The top panel of a carrier vehicle's cover holds its controls and surrounds the lid that bears the payload. Positions are from the panel's middle, across then along; the front is negative.

- Welded on top of a wall with an outline of 840 x 500 mm and 80 mm corners.
- Under each end, along the lid: a steel angle, 22 x 26 mm, 380 mm long, of 1.5 mm sheet. It is held by two M4 studs welded to the panel's underside, at ±105; they stand at −272 in front and 275 at the rear.
- Lid: 486 x 520 mm, in the middle, flush; the two must not touch.
- Push buttons for standard 22 mm panel holes, with key notch: −160 and 148, at both −367 and 367. A switch with the same hole: 148, −300.
- Touch screen window, 120 x 68 mm: 0, −340. The screen hangs on four M4 studs welded to the panel's underside: ±77, at −368 and −312.
- Snap-in gauge, body 51 x 26 mm: −160, −300.
- Antenna with a 12 mm stud: 0, 342.
- Load: finger pressure only. The payload stands on the lid.
- Dry indoor use; 120 a year.

Since the lid takes the payload, and an angle stiffens each end along the lid's opening, this panel can be thin: 1.5 mm DC01, flat, laser cut in one pass with every opening. It welds to the wall below without folds.

The lid's opening is 488 x 522 mm, a 1 mm gap all round. That leaves end decks 159 mm deep for the controls, but only 6 mm of sheet along each side. These strips are limp until the panel is welded to the wall, so the blank has to be handled flat.

The five control holes are 22.3 mm, with a 3.2 mm notch that stops a button from turning. The gauge's opening has 0.5 mm of play, and the antenna's hole is 12.5 mm.

The outline and the large openings have their edges broken by 0.3 mm, because hands touch them. The small round holes stay sharp, as fittings cover them.

The part in FreeCAD (millimetres):

```python
"""Deck."""

import math

import FreeCAD as App
import Part
from FreeCAD import Vector

LENGTH, WIDTH, CORNER = 840, 500, 80
SKIN = 1.5
EDGE_BREAK, OPEN_RIM = 0.3, 200  # large sheets have their edges broken: the outline, and each opening with a rim longer than this
HATCH_W, HATCH_L, HATCH_GAP = 486, 520, 1
STOP_X, START_X, BUTTON_Y, DIAL_Y = -160, 148, 367, -300  # gauge and main switch stand in line with the buttons
PANEL_HOLE, KEY_NOTCH_W, KEY_NOTCH_R = 22.3, 3.2, 12.95  # IEC 60947-5-1 panel hole
WINDOW_W, WINDOW_L, SCREEN_Y = 120, 68, -340
GAUGE_BODY = (51, 26)
PUCK_Y = 342
PUCK_STUD_D = 12


def cut_edges(sheet, t):
    """Where the cuts through a sheet of thickness t meet its two skins; holes that a screw or a fitting covers are left out."""
    skins = [face for face in sheet.Faces if 2 * face.Area > t * sum(edge.Length for edge in face.Edges)]
    rims = [rim for skin in skins for rim in skin.Wires if rim.isSame(skin.OuterWire) or rim.Length > OPEN_RIM]
    edges = [edge for rim in rims for edge in rim.Edges]
    return [edge for edge in edges if sum(edge.isSame(other) for other in edges) == 1]  # matters only in a bent sheet, where two skin faces share the start of a bend


def rounded_plate(width, length, corner):
    x, y = width / 2 - corner, length / 2 - corner
    centres = [(x, y), (-x, y), (-x, -y), (x, -y)]
    arcs = [
        Part.makeCircle(corner, Vector(cx, cy, 0), Vector(0, 0, 1), 90 * i, 90 * (i + 1))
        for i, (cx, cy) in enumerate(centres)
    ]
    edges = []
    for i, arc in enumerate(arcs):
        following = arcs[(i + 1) % 4]
        edges += [arc, Part.makeLine(arc.Vertexes[-1].Point, following.Vertexes[0].Point)]
    return Part.Face(Part.Wire(edges)).extrude(Vector(0, 0, SKIN))


def panel_hole():
    r, x = PANEL_HOLE / 2, KEY_NOTCH_W / 2
    y = math.sqrt(r**2 - x**2)
    right, left = Vector(x, y, 0), Vector(-x, y, 0)
    notch = Part.makePolygon([right, Vector(x, KEY_NOTCH_R, 0), Vector(-x, KEY_NOTCH_R, 0), left])
    arc = Part.Arc(left, Vector(0, -r, 0), right).toShape()
    return Part.Face(Part.Wire(notch.Edges + [arc])).extrude(Vector(0, 0, SKIN))


STOPS, STARTS = [(STOP_X, -BUTTON_Y), (STOP_X, BUTTON_Y)], [(START_X, -BUTTON_Y), (START_X, BUTTON_Y)]
as_cut = False

openings = [rounded_plate(HATCH_W + 2 * HATCH_GAP, HATCH_L + 2 * HATCH_GAP, 1 + HATCH_GAP)]
for x, y in [*STOPS, *STARTS, (START_X, DIAL_Y)]:
    openings.append(panel_hole().translated(Vector(x, y, 0)))
openings.append(rounded_plate(WINDOW_W, WINDOW_L, 1).translated(Vector(0, SCREEN_Y, 0)))
gauge_w, gauge_l = GAUGE_BODY[0] + 0.5, GAUGE_BODY[1] + 0.5
openings.append(Part.makeBox(gauge_w, gauge_l, SKIN, Vector(STOP_X - gauge_w / 2, DIAL_Y - gauge_l / 2, 0)))
openings.append(Part.makeCylinder(PUCK_STUD_D / 2 + 0.25, SKIN, Vector(0, PUCK_Y, 0)))

deck = rounded_plate(WIDTH, LENGTH, CORNER).cut(openings).Solids[0]
if not as_cut:
    deck = deck.makeChamfer(EDGE_BREAK, cut_edges(deck, SKIN))

result = deck
Part.show(result)
```
